A piezo drive block, which trims position in 25 µm strokes, hangs beside a stage's sliding table; design the piece that ties it to the base, 500 a year, wiped with isopropanol. From the middle of the base's 9 mm high side, at bench level, the base has M3 threads 11 mm either way and 4.25 mm up; the block, 30 mm long and 12.6 mm high, has its near face 5.5 mm out, its front 46.5 mm forward, and M2.5 threads on its centreline 24.5 and 38.5 mm forward, 13 mm up. The table slides past flush with the base's side from 9.4 mm up, its arm comes as far as 12.7 mm forward with its underside at 9.25 mm, and nothing may rise above 20 mm; forward loads are 20 N at 30 mm out and 30 N of cable pull at 17 mm out.

Any change in bending here is lost from a 25 µm stroke, so I mill it from 303 stainless bar, nearly three times as stiff as aluminium. Passivated, it stands wiping without a coating on its seats.

- **Foot:** 44 mm long and 10 mm deep. The loads make 20 × 30 + 30 × 17 = 1,110 N·mm, or about 50 N of pull on the rear M3 screw at 22 mm spacing. Its underside is 0.5 mm off the bench, so only the base seats there.
- **Wall:** 5 mm thick and 0.5 mm clear of the table. The block's screws enter from the table's side, and 2.7 mm counterbores sink their 2.5 mm heads out of the table's way.
- **Step:** the foot drops to 6 mm under the block and leaves 0.7 mm, so the block seats on the wall alone.
- **Top:** 19.3 mm, below the limit.
- **Inside corners:** the profile's 3.5 mm radii suit an end mill, and the rear one still clears the arm by about 0.3 mm.

The part in OpenSCAD (millimetres):

```openscad
// Adapter. A foot on the base's side, and a wall for the block that stands clear of the table.

$fn = 96;

SIDE = 65;
HEIGHT = 20;
ARM_Z = 13;
M3_CLEAR = 3.4;
M3_SINK_D = 5.8;
WALL_GAP = 0.5;
WALL_T = 5;
WALL_BACK = -14.5;
WALL_Z = 8.5;
FOOT_W = 10;
FOOT_Z = 0.5;
FOOT_TOP = 8.5;
LEDGE_Z = 8;
// the foot steps down under the block
STEP_Y = -15.5;
STEP_Z = 6;
STEP_R = 2;
FOOT_FRONT = -28;
FOOT_BACK = 16;
FOOT_HOLES = [-11, 11];
FOOT_HOLE_Z = 4.25;
FOOT_GRIP = 6.5;
WALL_HOLES = [8, 22];
M25_CLEAR = 2.8;
M25_SINK_D = 4.8;
M25_SINK = 2.7;
BLOCK_Y = -46.5;
AXIS_Z = ARM_Z;
FRAME_H = 12.6;
WALL_TOP = AXIS_Z + FRAME_H / 2;
ADAPTER_R = 3.5;
ADAPTER_OUTLINE = [
    [FOOT_FRONT, FOOT_Z], [FOOT_BACK, FOOT_Z], [FOOT_BACK, FOOT_TOP], [WALL_BACK, FOOT_TOP],
    [WALL_BACK, WALL_TOP], [BLOCK_Y, WALL_TOP], [BLOCK_Y, WALL_Z], [FOOT_FRONT, WALL_Z]
];
eps = 0.01;

// A YZ profile, extruded by FOOT_W towards -x from the plane at x.
module side_extrude(x) {
    translate([x - FOOT_W, 0, 0])
        rotate([90, 0, 90])
            linear_extrude(FOOT_W)
                children();
}

// A screw hole down from z = 0, with a flat seat for the head.
module counterbore_hole(d, sink_d, sink) {
    translate([0, 0, -FOOT_W - eps])
        cylinder(d = d, h = FOOT_W + 2 * eps);
    translate([0, 0, -sink])
        cylinder(d = sink_d, h = sink + eps);
}

module adapter() {
    difference() {
        // both inner corners are rounded
        side_extrude(0)
            offset(r = -ADAPTER_R) offset(delta = ADAPTER_R)
                polygon(ADAPTER_OUTLINE);

        // the ledge, and the room for the block behind the wall
        translate([-WALL_GAP - WALL_T - FOOT_W, -SIDE, LEDGE_Z])
            cube([FOOT_W, 2 * SIDE, HEIGHT]);

        // the step under the block
        side_extrude(-WALL_GAP - WALL_T)
            translate([STEP_Y - SIDE, STEP_Z])
                offset(r = STEP_R) offset(delta = -STEP_R)
                    square([SIDE, HEIGHT]);

        // the gap in front of the wall
        translate([-WALL_GAP, -SIDE, FOOT_TOP])
            cube([FOOT_W, 2 * SIDE, HEIGHT]);

        for (y = FOOT_HOLES)
            translate([-FOOT_W, y, FOOT_HOLE_Z])
                rotate([0, -90, 0])
                    counterbore_hole(M3_CLEAR, M3_SINK_D, FOOT_W - FOOT_GRIP);

        for (y = WALL_HOLES)
            translate([-WALL_GAP, BLOCK_Y + y, AXIS_Z])
                rotate([0, 90, 0])
                    counterbore_hole(M25_CLEAR, M25_SINK_D, M25_SINK);
    }
}

adapter();
```
